- Job: carry the two hooks of a fuse cutout on which a lineman hangs a portable loadbreak tool.
- Datum: the axis of a vertical M10 bolt, and the underside of the insulator's steel lug through which it passes. The lug is 26 mm wide and ends 17 mm in front of the bolt.
- The hooks are one piece of 10 mm round steel. It crosses 67 mm in front of the bolt, with its centre 92 mm below the lug.
- A fixed 6 mm pin comes down from above, 39 mm in front of the bolt, and reaches 7 mm below the lug's underside. It is there to keep the hooks in line.
- The fuse holder stands 111 mm in front of the bolt and is 31 mm across. Stay clear of it.
- Load: 200 N downwards on one hook, 139 mm in front of the bolt and 27 mm to one side.
- Outdoors, unpainted. Yearly need: 20,000.

A flat strap with one right-angle bend reaches from the lug to the hooks, so the bar is stamped from 6 mm S355 and bent. The hook rod is welded under its lower end, and both are then galvanised together.

The bar is 26 mm wide, as the lug is. The 200 N load gives 200 × 100.4 / 117 mm³ = 172 MPa beside the pin hole. At the bolt hole the clamped joint shares the moment; if the bar took it all, it would see 200 × 139 / 90 = 309 MPa, still under the 355 MPa yield. In 5 mm plate that would be 445 MPa.

One bolt alone would let the hooks swivel out of line with the top contact. The 6 mm pin enters a 6.5 mm hole and stops that, with enough play to drop on by hand. Only the bolt's grip keeps both from swivelling together on the lug.

The bend has an 8 mm inside radius, more than the plate's thickness. The pin hole ends about 14 mm before the bend starts, so bending doesn't pull it oval. The upright stands 25 mm clear of the fuse holder.

CAD program (FreeCAD, mm):

```python
"""Support bar."""

import math

import FreeCAD as App
import Part
from FreeCAD import Vector

BOLT_HOLE = 11
BOLT_EDGE = 14
KEY_X = 39
KEY_HOLE = 6.5
BAR_T, BAR_W, BAR_CORNER, HOOK_X, BAR_DROP = 6, 26, 3, 67, 87
BAR_PATH = [(-BOLT_EDGE, -BAR_T / 2), (HOOK_X, -BAR_T / 2, 8), (HOOK_X, -BAR_DROP)]


def strap(path, t, corner, width):
    """A bent strip with rounded corners."""
    (x0, z0), (x1, z1, inner), (x2, z2) = path
    outer = inner + t
    # centre of the bend
    cx, cz = x1 - t / 2 - inner, z1 - t / 2 - inner
    y = -width / 2

    def on_bend(radius, angle):
        a = math.radians(angle)
        return Vector(cx + radius * math.cos(a), y, cz + radius * math.sin(a))

    top, bottom = Vector(x0, y, z0 + t / 2), Vector(x0, y, z0 - t / 2)
    outside, inside = Vector(x2 + t / 2, y, z2), Vector(x2 - t / 2, y, z2)
    profile = Part.Wire([
        Part.LineSegment(top, on_bend(outer, 90)).toShape(),
        Part.Arc(on_bend(outer, 90), on_bend(outer, 45), on_bend(outer, 0)).toShape(),
        Part.LineSegment(on_bend(outer, 0), outside).toShape(),
        Part.LineSegment(outside, inside).toShape(),
        Part.LineSegment(inside, on_bend(inner, 0)).toShape(),
        Part.Arc(on_bend(inner, 0), on_bend(inner, 45), on_bend(inner, 90)).toShape(),
        Part.LineSegment(on_bend(inner, 90), bottom).toShape(),
        Part.LineSegment(bottom, top).toShape(),
    ])
    part = Part.Face(profile).extrude(Vector(0, width, 0))

    corners = []
    for edge in part.Edges:
        c = edge.CenterOfMass
        at_end = abs(c.x - x0) < 1e-4 or abs(c.z - z2) < 1e-4
        if at_end and abs(abs(c.y) - width / 2) < 1e-4:
            corners.append(edge)
    return part.makeFillet(corner, corners)


bar = strap(BAR_PATH, BAR_T, BAR_CORNER, BAR_W)
for x, diameter in ((0, BOLT_HOLE), (KEY_X, KEY_HOLE)):
    bar = bar.cut(Part.makeCylinder(diameter / 2, BAR_T + 2, Vector(x, 0, -BAR_T - 1)))

result = bar
Part.show(result)
```
